The forearm rods of a delta robot end in open sockets that sit on hardened 14 mm balls. Design the bearing cup between them; it wears, and a fitter must be able to replace it without damaging the socket. Datum: ball centre, z along the mouth's axis, mouth toward +z. The rod lies square to z.

The socket has a 16.5 mm spherical seat that ends at z = 0. A groove in it, 16.9 mm across, runs from z = −3.3 to −1.8. Springs press the socket onto the ball with 100 N along z. In work the rod brings up to 330 N across z, to and fro, and leans by 32°. In a crash the ball has to ride out before 800 N with the rod square. The joint runs dry and uncovered. Annual need: 720.

Acetal runs dry on hardened steel and bends enough to snap in. At 720 a year I turn the cup from bar, which holds the bore better than a small moulding and needs no tool.

The bore is 14.04 mm, which leaves a wall of 1.23 mm. The seat ends 2.1 mm short of the ball's centre, where it stands 17° to the axis. That sets the release: 160 N x 6.7/2.1 = 510 N without friction, and about 770 N with a coefficient of 0.1, just under the limit of 800 N. A seat that ended 1 mm short would stand at 8.2° and jam the ball at any friction above 0.14. Plain dry acetal on steel has 0.2 or more, and common PTFE-filled acetal about 0.14, which would take some 960 N even here. So the bar is a self-lubricating acetal with a dry friction of 0.1 at most on the ball, and the friction of the grade has to be measured first.

From the seat's end the bore opens at 27° to the axis, to 15.5 mm at the mouth, so the ball meets only a blunt edge and needs less force as it rises. A cone tangent to the ball would keep the slope at 17° while the springs stretch, which adds 9 N or more per millimetre, and would take some 860 N at the mouth. Over the seat's side area of about 42 mm², less hole and slits, 330 N gives some 8 MPa, or 10 MPa at full lean with the springs' push.

This seat needs springs that press with 160 N in place of 100, so I ask their designer for 80 N from each of the two at a socket. When the rod leans by 32°, the springs pull as far off z: 136 N press and 85 N push across. The ball then holds to 136 N x 6.7/2.1 - 85 N = 350 N without friction, just over the 330 N of work. With 100 N it would hold to only some 220 N, so this cup goes in only together with the stronger springs. Hold and release both have to be tested, the release on a worn cup too: wear lets the ball into the side and raises the force, and only 30 N are in hand. By the same sum 0.01 mm of wear uses them up. At 0.1 mm the seat has grown up the cone to where it stands 13° to the axis, and the ball rides out only at some 1200 N. So only a new cup meets the limit of 800 N, and the test has to show how soon a cup must be replaced.

A barb 16.7 mm across snaps into the groove. Four slits, 1.2 mm wide, let it give. It is ramped on both sides, so the cup also comes out: a hook through the 6 mm hole in its back draws it.

CAD program (FreeCAD, mm):

```python
"""Socket liner, of self-lubricating acetal. Origin at the ball's centre, the mouth toward +z."""

import FreeCAD as App
import Part
from FreeCAD import Vector
from math import sqrt

BALL_D = 14
SOCKET_MOUTH = 0
LINER_D, LINER_PLAY, LINER_HOLE, LINER_BACK = 16.5, 0.04, 6, -7  # a hook goes through the hole to draw a worn liner
LINER_SEAT = -2.1  # the seat ends so far short of the ball's centre, so that the ball rides out in a crash
LINER_RIM = 0.5  # wall left at the mouth; the bore opens wider than the ball's tangent
BARB_R = 8.35
BARB_FROM = -3.3
BARB_CREST = -2.3
BARB_TO = -1.8
SLIT_W, SLIT_END = 1.191, -5.5  # four slits let the barb give


def on_sphere(d, z):
    return Vector(sqrt(d**2 / 4 - z**2), 0, z)


def sphere_arc(d, start, end):
    return Part.Arc(start, on_sphere(d, (start.z + end.z) / 2), end).toShape()


LINER_BORE = BALL_D + LINER_PLAY
LINER_EDGE = on_sphere(LINER_BORE, LINER_SEAT)
LINER_MOUTH = Vector(LINER_D / 2 - LINER_RIM, 0, SOCKET_MOUTH)
LINER_BARB = [on_sphere(LINER_D, BARB_TO), Vector(BARB_R, 0, BARB_CREST), on_sphere(LINER_D, BARB_FROM)]

rim, back = on_sphere(LINER_D, SOCKET_MOUTH), on_sphere(LINER_D, LINER_BACK)
hole = Vector(LINER_HOLE / 2, 0, -on_sphere(LINER_BORE, LINER_HOLE / 2).x)

edges = Part.makePolygon([LINER_EDGE, LINER_MOUTH, rim]).Edges
edges.append(sphere_arc(LINER_D, rim, LINER_BARB[0]))
edges += Part.makePolygon(LINER_BARB).Edges
edges.append(sphere_arc(LINER_D, LINER_BARB[-1], back))
edges += Part.makePolygon([back, Vector(LINER_HOLE / 2, 0, LINER_BACK), hole]).Edges
edges.append(sphere_arc(LINER_BORE, hole, LINER_EDGE))
liner = Part.Face(Part.Wire(edges)).revolve(Vector(0, 0, 0), Vector(0, 0, 1), 360)

slit_x = Part.makeBox(2 * LINER_D, SLIT_W, -SLIT_END, Vector(-LINER_D, -SLIT_W / 2, SLIT_END))
slit_y = Part.makeBox(SLIT_W, 2 * LINER_D, -SLIT_END, Vector(-SLIT_W / 2, -LINER_D, SLIT_END))
liner = liner.cut(slit_x.fuse(slit_y).removeSplitter()).removeSplitter()

result = liner
Part.show(result)
```
